Left front arm of a 190 g folding quadcopter, one per aircraft, 100,000 a year.

Origin: rotor axis, level with the underside, near the pivot, of the cover that closes the arm from below. x runs outward, z up.

- Pivot: 3.7 mm post at x −64.3; the arm swings 109° under a shell at z 7. A 5.2 mm spring round the post pushes up at z 5.9 with 14 to 16 N. It stands on a 7 mm detent ring, which turns with the arm over a cam at the post's foot; the ring's top rises from z 1.9 to 2.4 on the cam's crest.
- Cover: meets the arm at z 2.5; 1.4 mm screws at x −55, −35.5 and 11.3.
- Motor: seat at z 7.5, three M1.6 screws on a 12 mm circle, base lobes out to 7.7 mm, turning bell 18 mm. It needs cooling air, and its 3.6 × 6.8 mm plug must pass.
- Lamp board: 15 × 5 mm at x −21, top at z 3.3; its light must show above.
- Five leads leave upward, 4.15 mm from the pivot's axis, clear of the spring.

Loads: 0.92 N thrust, 10 N sideways at the motor, 8 N from landing.

Ten newtons at the motor put 10 × 64 = 640 N mm on the root, so the arm is broad there and slims to a beam 9 to 11 mm wide. It is an ABS channel, open below: it leaves the mould straight, and the leads are simply laid in. Walls are 1.1 mm, with 0.55 mm more where the root's flank bends most.

The eye holds a moulded tube of 5.4 mm bore. The spring works inside it and the leads go round it. A 1 mm slit in the eye's wall lets them in from the side; its faces lean 3 degrees so that the mould can shut there.

The motor sits in a cup of 19.1 mm bore, which leaves the bell about 0.6 mm. Three pads centre it by its lobes. Holes in the seat pass the plug and cooling air, and eight small slots over the lamp let the light out.

CAD program (CadQuery, mm):

```python
"""Front arm L."""

import math
import cadquery as cq

WALL = 1.1
DRAFT = 0.6                      # degrees, on all walls, ribs and bosses
SHUT_OFF = 3.0                   # degrees, on the sides of notches that the mould's halves shut along
ARC = "arc"                      # marks a point of an outline that an arc passes through
SMALL_PILOT = 1.1
SMALL_BOSS = 3.2
LEAD_IN = 0.3
ARM_H, ARM_SEAM = 7.0, 2.5
PLATE = 1.2                      # deck, floors and screw seats
EYE_R = 5.7
BORE_D = 3.9
TUBE = (5.4, 7.3)
TUBE_Z = ARM_SEAM + 0.3          # its end stays 0.4 clear of the detent ring on the cam's crest
POD_R = 10.7
POD_CUP = 5.3
POD_BORE = 9.55
NEST_R, NEST_H = 7.75, 1.2       # three pads centre the motor by the tips of its base
LEAD_HOLE = (-6.2, 0, (4, 7.4))
NUB_X, SLEEVE_END, BEAM_START, BEAM_Z = 11.3, -31.5, -40.0, (0.4, 6.0)
COVER_SCREWS = [(-35.5, 0), (NUB_X, 0)]  # and one beside the eye
ROOT_WALL = 0.55                 # more wall where the sleeve's flank bends most, and where it meets the beam
LIGHT_HOLES, LIGHT_PITCH, LAMP_X = 4, 3.2, -21.0
WIRE_SLOT, WIRE_SLIT = (3.75, 4.6, 25, 33), (1.0, -27)  # radii, and degrees after and before the leads; width and place of the slit through which they are laid in
SPRING_Z = ARM_H - WALL          # top of the spring's room
LENS_Z = 2.5
LAMP_BOARD = (15, 5, 0.8)

PIVOT = (-64.3, 0)               # in the arm's own coordinates
SEAT = 7.5                       # height of the motor's seat
FLANKS = ((-55, -9.2, 5), (SLEEVE_END, -6.2, 5), (SLEEVE_END, 6.2, 5), (-57, 7.4, 6))  # corners of the sleeve, from the eye out along the front side and back
LEAN = 1.7                       # the sleeve's front side leans in by this at the root
BEAM = (5.6, 4.4)                # half widths, inner and outer end
HOLES_Y = 2.7
SLOT = 156                       # where the wires leave the eye, degrees
SCREW = (-55, 0)                 # the cover's screw beside the eye, which holds the spring shut
MOTOR_PCD = 12.0
MOTOR_SCREW = 1.6


def box(x0, x1, y0, y1, r=0):
    return [(x, y, r) if r else (x, y) for x, y in ((x0, y0), (x1, y0), (x1, y1), (x0, y1))]


def centred(x, y, size, r=0):
    return box(x - size[0] / 2, x + size[0] / 2, y - size[1] / 2, y + size[1] / 2, r)


def polar(r, angle, about=(0, 0)):
    return about[0] + r * math.cos(math.radians(angle)), about[1] + r * math.sin(math.radians(angle))


def slope(height, angle=DRAFT):
    return abs(height) * math.tan(math.radians(angle))


def headings(points):
    """The directions in which an outline reaches and leaves each of its points."""
    def leaving(k, way):
        p, m, q = (cq.Vector(points[(k + way * i) % len(points)][:2]) for i in range(3))
        bent = ARC in points[(k + way) % len(points)]
        chord = (m - p) * (q - p).Length ** 2 - (q - p) * (m - p).Length ** 2 if bent else m - p
        return chord.normalized() * way

    def crown(k):
        a, p, b = (cq.Vector(points[(k + i) % len(points)][:2]) for i in (-1, 0, 1))
        return ((b - p) * (a - p).Length ** 2 - (a - p) * (b - p).Length ** 2).normalized()

    return [(crown(k),) * 2 if ARC in p else (leaving(k, -1), leaving(k, 1)) for k, p in enumerate(points)]


def inset(points, by):
    """A counter-clockwise outline moved inward, by one distance or by one for each point."""
    out = []
    for k, (p, (u, v)) in enumerate(zip(points, headings(points))):
        d = by[k] if isinstance(by, list) else by
        q = cq.Vector(p[:2]) + cq.Vector(-u.y - v.y, u.x + v.x) * (d / (1 + u.dot(v)))
        rounded = len(p) > 2 and ARC not in p
        out.append((q.x, q.y, *([max(p[2] - math.copysign(1, u.cross(v).z) * d, 0.3)] if rounded else p[2:])))
    return out


def outline(points, z):
    """A closed wire through corners (x, y), rounded corners (x, y, radius) and points on arcs (x, y, ARC)."""
    corners = []
    for p, (u, v) in zip(points, headings(points)):
        c = cq.Vector(p[0], p[1], z)
        if len(p) == 2 or ARC in p:
            corners.append([c])
        else:
            half = math.acos(u.dot(v)) / 2
            run = p[2] * math.tan(half)
            corners.append([c - u * run, c + (v - u).normalized() * (p[2] / math.cos(half) - p[2]), c + v * run])
    edges = []
    for k, here in enumerate(corners):
        if ARC in points[k]:
            continue
        if len(here) == 3:
            edges.append(cq.Edge.makeThreePointArc(*here))
        following, after = (k + 1) % len(points), (k + 2) % len(points)
        if ARC in points[following]:
            edges.append(cq.Edge.makeThreePointArc(here[-1], corners[following][0], corners[after][0]))
        else:
            edges.append(cq.Edge.makeLine(here[-1], corners[following][0]))
    return cq.Wire.assembleEdges(edges)


def stack(*levels):
    """A ruled loft through (outline, height) levels."""
    return cq.Workplane(obj=cq.Solid.makeLoft([outline(points, z) for points, z in levels], True))


def drafted(points, root, tip, angle=DRAFT):
    """A rib or pocket with this outline at its tip, which widens toward its root."""
    return stack((inset(points, -slope(tip - root, angle)), root), (points, tip))


def pegs(places, d, root, tip):
    """Bosses or cored holes, d across at the tip and wider toward the root."""
    way = cq.Vector(0, 0, math.copysign(1, tip - root))
    return cq.Workplane().newObject([
        cq.Solid.makeCone(d / 2 + slope(tip - root), d / 2, abs(tip - root), cq.Vector(x, y, root), way)
        for x, y in places])


def tangent(point, way):
    """Where a line from the point touches the arm's root eye."""
    dx, dy = point[0] - PIVOT[0], point[1] - PIVOT[1]
    return polar(EYE_R, math.degrees(math.atan2(dy, dx) + way * math.acos(EYE_R / math.hypot(dx, dy))), PIVOT)


def fan(about, inner, outer, middle, half):
    return [polar(outer, middle - half, about), (*polar(outer, middle, about), ARC), polar(outer, middle + half, about),
            polar(inner, middle + half, about), (*polar(inner, middle, about), ARC), polar(inner, middle - half, about)]


def sleeve(lean=0.0):
    """Outline of the arm's root eye and raised sleeve."""
    first, *rest = FLANKS
    first = (first[0], first[1] + lean, first[2])
    return [tangent(rest[-1], 1), (*polar(EYE_R, 195, PIVOT), ARC), tangent(first, -1), first, *rest]


def lobes(turn=0):
    return [polar(MOTOR_PCD / 2, a + turn) for a in (0, 120, 240)]


beam = [(BEAM_START, -BEAM[0]), (-6, -BEAM[1]), (-6, BEAM[1]), (BEAM_START, BEAM[0])]
cup = SEAT + POD_CUP
extra = [0, 0, 0, ROOT_WALL, ROOT_WALL, ROOT_WALL, 0]

# The room inside the channel, which is open below
room = (
    stack(*[(inset(sleeve(LEAN * lean), [wall + more for more in extra]), z)
            for lean, wall, z in ((-0.2, WALL - 0.05, ARM_SEAM - 0.6), (0.8, WALL, ARM_H - WALL - 0.4), (1, WALL + 0.4, ARM_H - WALL))])
    .union(drafted(inset(beam, WALL), ARM_SEAM - 1, BEAM_Z[1] - WALL))
    .union(pegs([(0, 0)], 2 * (POD_R - WALL - 0.15), ARM_SEAM - 2, SEAT - PLATE))
)
for x in (-6.6, 6.6):
    room = room.cut(drafted(centred(LAMP_X + x, 0, (1.6, WALL)), ARM_H, LENS_Z + LAMP_BOARD[2]))
room = room.cut(pegs([PIVOT], TUBE[1], ARM_H, TUBE_Z))

# The right arm: the root eye at one end and the motor's cup at the other
sleeve_body = (
    stack((sleeve(), ARM_SEAM), (inset(sleeve(LEAN), slope(ARM_H)), ARM_H))
    .faces(">Z").edges().fillet(1.3)
)
beam_body = (
    cq.Workplane(origin=(0, 0, ARM_SEAM))
    .polyline(beam).close()
    .extrude(BEAM_Z[1] - ARM_SEAM, taper=2 * DRAFT)
    .faces(">Z").edges().fillet(0.8)
)
pod = cq.Solid.makeCone(POD_R, POD_R - slope(cup - ARM_SEAM), cup - ARM_SEAM, cq.Vector(0, 0, ARM_SEAM))
piece = sleeve_body.union(beam_body).union(pod).cut(room)

# Screw bosses with a lead-in at the tip, and the nub
spigot = pegs([(0, 0)], SMALL_BOSS, ARM_H - 0.5, ARM_SEAM).faces("<Z").edges().chamfer(LEAD_IN)
for x, y in (SCREW, COVER_SCREWS[0]):
    piece = piece.union(spigot.translate((x, y, 0)))
piece = piece.union(
    cq.Solid.makeCone(SMALL_BOSS / 2, SMALL_BOSS / 2 - 0.2, ARM_H - ARM_SEAM + 0.5, cq.Vector(NUB_X, 0, ARM_SEAM)))

# The motor's cup and nest
piece = piece.cut(pegs([(0, 0)], 2 * POD_BORE, cup + 1, SEAT))
for angle in (0, 120, 240):
    piece = piece.union(stack(*[(fan((0, 0), NEST_R + lead, POD_BORE + 0.3, angle, 9), SEAT + z)
                                for lead, z in ((0, -0.2), (0.01, NEST_H - 0.4), (0.4, NEST_H))]))

# Screw pilots and the eye's bore, with a lead-in at its mouth
mouth = cq.Solid.makeCone(TUBE[0] / 2 - 0.1, TUBE[0] / 2 + LEAD_IN / 2 + 0.1, LEAD_IN / 2 + 0.2,
                          cq.Vector(*PIVOT, TUBE_Z + LEAD_IN / 2 + 0.1), cq.Vector(0, 0, -1))
piece = (
    piece
    .cut(pegs([SCREW, *COVER_SCREWS], SMALL_PILOT, ARM_SEAM - 1, ARM_H - 1))
    .cut(pegs([PIVOT], TUBE[0], ARM_SEAM - 1, SPRING_Z))
    .cut(pegs([PIVOT], BORE_D, SPRING_Z - 0.5, ARM_H + 0.2))
    .cut(mouth)
)

# The slot in the eye's roof by which the leads leave
inner, outer, after, before = WIRE_SLOT
wire_slot = cq.Solid.extrudeLinear(
    outline(fan(PIVOT, inner, outer, SLOT + (after - before) / 2, (after + before) / 2), SPRING_Z - 0.5),
    [], cq.Vector(0, 0, ARM_H + 1 - (SPRING_Z - 0.5)))

# The slit in the eye's wall through which the leads are laid in. Its sides lean, for the mould's halves to shut along them.
wire_slit = (
    drafted(box(WIRE_SLOT[0] + 0.3, EYE_R + 1, -WIRE_SLIT[0] / 2, WIRE_SLIT[0] / 2), ARM_SEAM - 1, ARM_H + 0.2, SHUT_OFF)
    .rotate((0, 0, 0), (0, 0, 1), SLOT + WIRE_SLIT[1])
    .translate((*PIVOT, 0))
)
piece = piece.cut(wire_slot).cut(wire_slit)

through = SEAT - PLATE - 0.3, SEAT + 0.1  # holes for the motor's screws, shaft end, leads and cooling air
piece = (
    piece
    .cut(pegs(lobes(), MOTOR_SCREW + 0.2, *through))
    .cut(pegs([(0, 0)], 4, *through))
    .cut(drafted(centred(*LEAD_HOLE, 0.8), *through))
    .cut(pegs(lobes(60)[::2], 3.4, *through))
)

# light holes
light_holes = (
    cq.Workplane(origin=(LAMP_X, 0, BEAM_Z[1] - WALL - 0.3))
    .rarray(LIGHT_PITCH, 2 * HOLES_Y, LIGHT_HOLES, 2)
    .slot2D(1.8, 1)
    .extrude(2)
)
piece = piece.cut(light_holes)

result = piece.mirror("XZ")
```
